- Where it works: a link rod's eye turns between two cheeks on a pair of taper roller bearings. A 40 mm steel pin enters from one side. This part supports the pin's far end and sets the bearings' preload.
- Distances are from the rod's middle plane.
- Far cheek: from 56 to 104 mm, bored 55 mm.
- Pin: ends at 85 mm; its end face is free for a thread.
- Bearing's inner ring: bore 40 mm, back face at 40 mm.
- A seal lip runs on a 48 mm diameter between 42 and 52 mm.
- A shim ring, 28 × 40 mm and nominally 1 mm thick, is chosen at assembly.
- Rod force up to 32 kN, shared by two cheeks. The bearings' thrust must not spread or squeeze the cheeks.
- 1,000 a year, in oil mist.

Preload must stay between pin and cap, so the cap floats in its cheek. Its 54.98 mm journal slides in the 55 mm bore, and its head stands 0.5 mm off the cheek's face. One M16 screw draws the cap toward the pin until a 12 mm web meets the shim on the pin's end. The nose then presses the inner ring, and the shim's thickness sets how hard.

A 40.01 mm bore, 46 mm deep, takes the pin's end. The nose is 48 mm outside and serves as the seal's land. The screw's head sinks flush into the 102 mm head.

Each cheek takes 16 kN, which over 55 × 48 mm is 6 MPa. Everything is round, so the cap is turned from C45. Bore, journal and seal land are ground, and the piece is blackened.

The part in CadQuery (millimetres):

```python
"""Bearing cap. z = 0 is the far cheek's outer face, 104 mm from the rod's middle plane; +z points away from the rod."""

import cadquery as cq

PLAY = 0.04
SLIP = 0.01
LEAD = 0.8
BORE_LEAD = 0.5
CLEARANCE = {3: 3.4, 4: 4.5, 5: 5.5, 6: 6.6, 8: 9, 10: 11, 12: 13.5, 16: 17.5, 20: 24}
COUNTERBORE = {5: 10, 6: 11, 8: 15, 10: 18, 12: 20, 16: 26}

# Link bearing: taper roller bearing 32008, 40 x 68 x 19
LINK_BEARING_D = 40
LINK_BEARING_WIDTH = 19
SHIM_T = 1  # nominal; picked at assembly, to preload the pair of taper roller bearings
CLEVIS_Y = 56
CLEVIS_FACE = 104
CLEVIS_BORE = 55
LINK_CUP_Y = 21
LINK_PIN_END = 85
SEAL_LAND_D = 48
PIN_HEAD_D = 102
PIN_HEAD_T = 10
LINK_CONE_Y = LINK_CUP_Y + LINK_BEARING_WIDTH

HEAD_Z = 0.5  # underside of the head
COUNTERBORE_Z = -6  # seat of the screw's head


def make_bearing_cap():
    seal_land = (
        cq.Workplane("XY", origin=(0, 0, LINK_CONE_Y - CLEVIS_FACE))
        .circle(SEAL_LAND_D / 2)
        .extrude(CLEVIS_Y - LINK_CONE_Y)
        .faces("<Z").edges().chamfer(LEAD)
    )
    spigot = (
        cq.Workplane("XY", origin=(0, 0, CLEVIS_Y - CLEVIS_FACE))
        .circle((CLEVIS_BORE - PLAY / 2) / 2)
        .extrude(HEAD_Z - (CLEVIS_Y - CLEVIS_FACE))
        .faces("<Z").edges().chamfer(LEAD)
    )
    head = (
        cq.Workplane("XY", origin=(0, 0, HEAD_Z))
        .circle(PIN_HEAD_D / 2)
        .extrude(PIN_HEAD_T - HEAD_Z)
        .edges("%CIRCLE").chamfer(LEAD)
    )

    # screw hole from the head, pin bore from the bearing's side
    cap = (
        seal_land.union(spigot).union(head)
        .faces(">Z").workplane(origin=(0, 0, 0))
        .cboreHole(CLEARANCE[16], COUNTERBORE[16], PIN_HEAD_T - COUNTERBORE_Z)
        .faces("<Z").workplane(origin=(0, 0, 0))
        .hole(LINK_BEARING_D + SLIP, LINK_PIN_END + SHIM_T - LINK_CONE_Y)
    )

    # both ends of the screw hole, then the mouths of the pin bore and the counterbore
    smallest = cq.selectors.RadiusNthSelector(0)
    return (
        cap.edges("%CIRCLE").edges(smallest).chamfer(BORE_LEAD)
        .faces("<Z").edges(smallest).chamfer(BORE_LEAD)
        .faces(">Z").edges(smallest).chamfer(BORE_LEAD)
    )


result = make_bearing_cap()
```
